Design the piece that hangs a 16 mm round axle under a cart's frame rail. The rail is a 22 mm steel tube, to which the piece is MIG welded before painting, and its centre line runs 20 mm above the axle's, at right angles to it. For half of the pieces the rail curves upward on a 60 mm radius, starting 28 mm before the axle. A spacer of 20 mm outside diameter bears on the piece's outboard side around the axle. The axle doesn't turn, but it must slide in by hand after painting. A drop off a kerb loads each piece with about 1.8 kN upward. Nothing may hang lower than 25 mm below the axle's centre, and the outboard side must stay within 16 mm of the rail's centre line. It works in rain and mud; 80,000 are needed a year.

At 80,000 a year a progressive die pays, so the lug is a U of 2.5 mm S235 sheet, pierced, bent and cut off in one tool. Its inner faces are 22 mm apart and straddle the rail. The walls rise 31 mm above the axle, level with the top of a straight rail. On a curved one they still touch the tube's sides over 21 of their 30 mm.

The axle holes are 16.6 mm, so a coated lug still lets the bar through. The rail's underside is 9 mm above the axle's centre and the hole's edge 8.3 mm, so the tube doesn't foul the axle.

The lug is 30 mm wide and leaves 6.7 mm of metal on each side of the hole. If one wall took the whole kerb load, the bearing stress would be 1,800 / (16 × 2.5) = 45 MPa.

The floor's underside is 18.5 mm below the axle, and the walls stay flat where the spacer bears. A 6 mm hole in the floor pilots the strip through the die.

The part in CadQuery (millimetres):

```python
"""Axle lug."""

import cadquery as cq

TUBE_D = 22
LUG_T, LUG_W, LUG_UP, LUG_DOWN, LUG_PILOT = 2.5, 30, 31, 16, 6
AXLE_D, AXLE_PLAY = 16, 0.6  # bright bar h9; play in the lugs

bend = 1.5 * LUG_T  # radius of the sheet's middle line

outside = (
    cq.Workplane("XY", origin=(0, 0, -LUG_DOWN - LUG_T))
    .box(
        TUBE_D + 2 * LUG_T,
        LUG_W,
        LUG_UP + LUG_DOWN + LUG_T,
        centered=(True, True, False),
    )
    .edges("|Y and <Z")
    .fillet(bend + LUG_T / 2)
)
inside = (
    cq.Workplane("XY", origin=(0, 0, -LUG_DOWN))
    .box(TUBE_D, LUG_W, LUG_UP + LUG_DOWN, centered=(True, True, False))
    .edges("|Y and <Z")
    .fillet(bend - LUG_T / 2)
)

axle = cq.Workplane("YZ").circle((AXLE_D + AXLE_PLAY) / 2).extrude(TUBE_D, both=True)
pilot = cq.Workplane("XY").circle(LUG_PILOT / 2).extrude(-2 * LUG_DOWN)

result = outside.cut(inside).cut(axle).cut(pilot)
```
